A steering servo on a model crawler's front axle pushes the wheels through a ball-ended link. The horn joins the two.

Heights are from the end of the servo's collar. The output spline is 4.8 mm across with 21 teeth and stands from 0 to 3 mm; it has an M2 thread down its middle. The link's ball is a 6 mm long steel piece with a 2.05 mm hole. Its lower end must sit at 4.6 mm, 14 mm from the servo's axis, and it is fixed by a 2 x 10 mm thread-forming screw. The horn swings 55° one way and 42° the other, and must not rub on the collar. At the 55° lock the link's line passes 6.3 mm from the servo's axis and leans 13° toward the servo. The servo stalls at 0.39 Nm. Owners take the horn off now and then. Make 3,000 a year.

At stall the ball pushes back across the arm with 0.39 Nm / 14 mm = 28 N. At the 55° lock the link itself carries 0.39 Nm / 6.3 mm = 62 N, which adds 54 N along the arm and 14 N along the servo's axis. Glass-filled nylon bears that, as the sum for the pocket shows, and moulding gives the 21 spline teeth at no extra step. The arm runs from 0.4 mm above the collar, so it can't rub, to 4.6 mm, where the ball sits.

The spline socket is 2.6 mm deep. Above it 1.6 mm of solid plastic remains under the head of the M2 screw, with a 2.1 mm hole. The arm tapers from 3.9 mm radius at the hub to 2.5 mm at the ball, where a 1.6 mm hole takes the screw's thread over 4 mm.

A pocket from below, 2.6 mm deep, keeps the walls even for moulding. At its inner end 28 N on an 8.4 mm lever gives about 8 MPa. At the 55° lock the 54 N acts 4.8 mm above the middle of the section and the 14 N on the 8.4 mm lever, so the arm also bends toward or away from the servo, with 54 x 4.8 + 14 x 8.4 = 377 Nmm. On a section modulus of 12 mm³ that adds about 31 MPa. Together that is about 40 MPa, and under 50 MPa with the arm's twist. Damp nylon with 30% glass breaks at about 100 MPa, so the arm can spare what the pocket takes.

CAD program (CadQuery, mm):

```python
"""Servo horn. z runs outward along the servo's axis, and the end of the servo's collar is at z = 11."""

import math
import cadquery as cq

DRAFT = 1
M2_CLEAR = 2.1
SERVO_TIP = 14
SPLINE_D, SPLINE_TEETH = 4.8, 21  # 21-tooth micro servo spline
HORN_R, HORN_LOW, HORN_HIGH = 14, 11.4, 15.6
PILOT_2 = 1.6


def polar(r, angle, about=(0, 0)):
    return about[0] + r * math.cos(math.radians(angle)), about[1] + r * math.sin(math.radians(angle))


def belt(y0, r0, y1, r1):
    """The outline of a belt round two circles on the y axis, the upper one first, at the horn's low end."""
    lean = -math.degrees(math.asin((r0 - r1) / (y0 - y1)))
    return (
        cq.Workplane("XY", origin=(0, 0, HORN_LOW))
        .moveTo(*polar(r0, lean, (0, y0)))
        .threePointArc((0, y0 + r0), polar(r0, 180 - lean, (0, y0)))
        .lineTo(*polar(r1, 180 - lean, (0, y1)))
        .threePointArc((0, y1 - r1), polar(r1, lean, (0, y1)))
        .close()
    )


def star(outer, inner, points):
    return [polar(inner if k % 2 else outer, 180 * k / points) for k in range(2 * points)]


def drilled(d, at=(0, 0)):
    return cq.Workplane("XY", origin=(0, 0, HORN_LOW)).center(*at).circle(d / 2).extrude(HORN_HIGH - HORN_LOW)


spline = (
    cq.Workplane("XY", origin=(0, 0, HORN_LOW))
    .polyline(star(SPLINE_D / 2 + 0.05, SPLINE_D / 2 - 0.25, SPLINE_TEETH))
    .close()
    .extrude(SERVO_TIP - HORN_LOW)
)

horn = (
    belt(0, 3.9, -HORN_R, 2.5)
    .extrude(HORN_HIGH - HORN_LOW, taper=DRAFT)
    .cut(spline)
    .cut(belt(-5.6, 1.6, -9.6, 1.2).extrude(SERVO_TIP - HORN_LOW, taper=DRAFT))
    .cut(drilled(M2_CLEAR))
    .cut(drilled(PILOT_2, (0, -HORN_R)))
)

result = horn
```
